One cover closes the top and both ends of the robot's middle; 60 a year. The datum is the frame's centre, at the top of its rails; x is across.

- Supports: tops at z 11, at (±72, ±252), which also hold the handles, and at (±72, 0). All M5.
- Ends: brackets at y ±334, leaning in 4°, M4 at x ±90, z −289.
- One end only: a 96 mm hand wheel, centre z −99, must be reached.
- Switch panel, 116 × 236: M3 at (±49, 0) and (0, ±109). Barrels of 16 at (−10, −32), (32, −22), (−8, 20), (−28, 58), (42, −70); of 12 at (18, 68), (28, 25), (42, 98), (−40, −98).
- Receiver: M4 at (±40, −178), 12 mm lead hole between.
- Moving stays, 40 wide at y ±157, come in to x ±113.5.

Both long sides stay open for batteries. 100 N may lean on it, in rain.

The open sides suggest the shape: one strip of sheet, laid over the frame and turned down at both ends. It has no seams across the top for rain to enter. 2 mm of 5052-H32 bends well, and six supports share the load of someone leaning on it.

Every opening is laser cut while the sheet is flat. The ends are then rolled down with an inner radius of 23, which leaves no sharp corner where the top turns down, and they lean 4° to lie flat on their brackets. The cut edges are still sharp as drawn, along both sides and round the window, where a hand goes in. They must be deburred and rounded by 0.5 on both faces while the sheet is flat. Red powder coat finishes it.

The width is 224. That alone would leave the moving stays 1.5 mm of room, so round notches, 10 deep, widen the gap to 11.5 at the middle of each stay and about 2 at its corners.

A window of 118 in one end gives 11 mm round the hand wheel; the other end stays closed. Holes for the control barrels are 0.5 larger than the barrels, so that these drop in freely.

CAD program (build123d, mm):

```python
"""Centre cover. Here z 0 lies 412 below the top of the frame's rails."""

import math
from build123d import *

CLEAR = {3: 3.4, 4: 4.5, 5: 5.5, 6: 6.6}  # clearance holes, medium series
BREAK = 0.5
HEM = 110
LEAN = 4
SHELL_SCREW_Y = 157
DECK, COVER_W, COVER_END, COVER_HEM, COVER_T, COVER_BEND = 425, 224, 337, 117, 2, 23
COVER_SCREW_X, COVER_SCREW_Z = 90, 123
NOTCH_D = 56
NOTCH_DEPTH = 10
WINDOW_D, WINDOW_Z = 118, 313
HANDLE_Y = 252
PANEL_W = 116
PANEL_L = 236
PANEL_SCREW_EDGE = 9
PANEL_SCREWS = [spot for s in (1, -1) for spot in ((s * (PANEL_W / 2 - PANEL_SCREW_EDGE), 0), (0, s * (PANEL_L / 2 - PANEL_SCREW_EDGE)))]
RECEIVER_Y = -178
RECEIVER_SCREW_X = 40
RECEIVER_LEAD_D = 12
CONTROLS = [("Stop button", -10, -32, 16), ("Start button", 32, -22, 16), ("Main switch", -8, 20, 16), ("Fuse holder", -28, 58, 16),
            ("Charge socket", 42, -70, 16), ("Pattern switch", 18, 68, 12), ("Direction switch", 28, 25, 12), ("Lamp", 42, 98, 12), ("Lamp", -40, -98, 12)]  # x, y, barrel
FRAME_X = 72
X, Y, Z = Vector(1, 0, 0), Vector(0, 1, 0), Vector(0, 0, 1)
TOP = (Align.CENTER, Align.CENTER, Align.MAX)
SLOPE = math.tan(math.radians(LEAN))


def at(x, y, z, axis=Z, across=None):
    """A place whose own z points along axis."""
    axis = Vector(axis).normalized()
    return Location(Plane((x, y, z), x_dir=across or (Y if abs(axis.X) > 0.5 else X), z_dir=axis))


def holes(d, depth, places):
    """Holes that go depth into the open part from each place, against the place's z."""
    with Locations(*places):
        Cylinder(d / 2, depth, align=TOP, mode=Mode.SUBTRACT)


def outline(corners):
    """A polygon from corners (x, y) or (x, y, radius)."""
    points = [c[:2] for c in corners]
    clockwise = sum((b[0] - a[0]) * (b[1] + a[1]) for a, b in zip(points, points[1:] + points[:1])) > 0
    with BuildSketch() as sketch:
        Polygon(*(points[::-1] if clockwise else points), align=None)
        for corner in corners:
            if len(corner) > 2 and corner[2]:
                fillet(sketch.vertices().sort_by_distance((*corner[:2], 0))[0], corner[2])
    return sketch.sketch


def strip(points, t, r):
    """The section of a bent sheet: points are the corners of one face, and the metal lies to their left."""
    ways = [(Vector(b) - Vector(a)).normalized() for a, b in zip(points, points[1:])]
    near, far = [], []
    for point, before, after in zip(points, ways[:1] + ways, ways + ways[-1:]):
        turn = before.cross(after).Z
        other = Vector(point) + Z.cross(before + after) * (t / (1 + before.dot(after)))
        radii = (0, 0) if abs(turn) < 1e-6 else (r + t, r) if turn > 0 else (r, r + t)
        near.append((*point, radii[0]))
        far.append((other.X, other.Y, radii[1]))
    return outline(near + far[::-1])


def cover_y(z):
    """The outer face of the centre cover's end at a height."""
    return COVER_END - (z - HEM) * SLOPE


COVER_SCREWS = [at(s * COVER_SCREW_X, cover_y(COVER_SCREW_Z), COVER_SCREW_Z, (0, 1, SLOPE)) for s in (1, -1)]

with BuildPart() as cover:
    extrude(Plane.YZ * strip([(cover_y(COVER_HEM), COVER_HEM), (cover_y(DECK), DECK), (-cover_y(DECK), DECK), (-cover_y(COVER_HEM), COVER_HEM)], COVER_T, COVER_BEND), COVER_W / 2, both=True)
    holes(WINDOW_D, COVER_T, [at(0, cover_y(WINDOW_Z), WINDOW_Z, (0, 1, SLOPE))])
    holes(CLEAR[4], COVER_T, [Rot(0, 0, turn) * place for turn in (0, 180) for place in COVER_SCREWS])
    with BuildSketch(Plane.XY.offset(DECK)):
        with GridLocations(2 * FRAME_X, 2 * HANDLE_Y, 2, 2):
            Circle(CLEAR[5] / 2)
        with GridLocations(2 * FRAME_X, 0, 2, 1):
            Circle(CLEAR[5] / 2)
        with GridLocations(COVER_W + NOTCH_D - 2 * NOTCH_DEPTH, 2 * SHELL_SCREW_Y, 2, 2):
            Circle(NOTCH_D / 2)
        with Locations(*PANEL_SCREWS):
            Circle(CLEAR[3] / 2)
        with Locations((0, RECEIVER_Y)):
            Circle(RECEIVER_LEAD_D / 2)
            with GridLocations(2 * RECEIVER_SCREW_X, 0, 2, 1):
                Circle(CLEAR[4] / 2)
        for _, x, y, barrel in CONTROLS:
            with Locations((x, y)):
                Circle(barrel / 2 + BREAK / 2)
    extrude(amount=-COVER_T, mode=Mode.SUBTRACT)

result = cover.part
```
